The flat sole plate of a handheld saw swings 25° about a screw at the saw's front, and this part joins the two. Measured from the plate's top face, the M5 screw's axis lies 21 mm up and runs across the saw through a cast lug 26 mm wide and 7.2 mm in radius; one side of the lug has only a 4 mm slot beside it, which ends 9 mm behind the screw. The steel plate, 1.5 mm thick, offers two round pegs 3.9 mm across and 0.8 mm high, 10 mm apart along the screw's direction and centred under the lug. A push straight over the hinge brings 150 N, in thick stone dust, on 60,000 saws a year.

Two ears and a floor, bent from one strip, hold both ends of the screw, and a progressive die makes that in one pass. Zinc-plated DC01 bends well and can be spot-welded to the plate.

The ears stand 26.4 mm apart, which leaves the lug 0.2 mm on each side: free to swing, with little side play.

At 2 mm thick, the ear on the slot's side fits the 4 mm with room for a washer. The screw presses on each ear with 75 / (5 × 2) = 7.5 MPa, so strength is no concern. The ears are 14 mm wide, rounded about the 5.2 mm screw hole, and their 7 mm radius stays clear of the slot's end.

Inside bends of 2 mm, one thickness, avoid cracking. Two 4 mm holes in the floor drop over the pegs and set the bracket square before welding.

CAD program (CadQuery, mm):

```python
"""Hinge bracket."""

import cadquery as cq

BLADE_R = 57.5
DEPTH = 34
HINGE_AT = (67.5, -1)
HINGE_W = 26
HINGE_R = 7
SOLE = DEPTH - BLADE_R
HINGE_H = HINGE_AT[1] - SOLE
SHOE_T = 1.5
PLATE_T, EAR_HOLE, LOCATOR_D, LOCATOR_PITCH = 2, 5.2, 4, 10
BRACKET_FLOOR = HINGE_W + 0.4 - 2 * PLATE_T

EAR_Z = HINGE_H - SHOE_T
INNER_W = BRACKET_FLOOR + 2 * PLATE_T
OUTER_W = INNER_W + 2 * PLATE_T


# The space between the ears, with a bend radius of one thickness
channel = (
    cq.Workplane("XY", origin=(0, 0, PLATE_T))
    .box(4 * HINGE_R, INNER_W, EAR_Z + 2 * HINGE_R, centered=(True, True, False))
    .edges("|X and <Z")
    .fillet(PLATE_T)
)

ear_holes = (
    cq.Workplane("XZ", origin=(0, 0, EAR_Z))
    .circle(EAR_HOLE / 2)
    .extrude(OUTER_W, both=True)
)

locator_holes = (
    cq.Workplane("XY")
    .rarray(1, LOCATOR_PITCH, 1, 2)
    .circle(LOCATOR_D / 2)
    .extrude(2 * PLATE_T, both=True)
)

result = (
    cq.Workplane("XZ")
    .moveTo(-HINGE_R, 0)
    .lineTo(HINGE_R, 0)
    .lineTo(HINGE_R, EAR_Z)
    .threePointArc((0, EAR_Z + HINGE_R), (-HINGE_R, EAR_Z))
    .close()
    .extrude(OUTER_W / 2, both=True)
    .edges("|X and <Z")
    .fillet(2 * PLATE_T)
    .cut(channel)
    .cut(ear_holes)
    .cut(locator_holes)
)
```
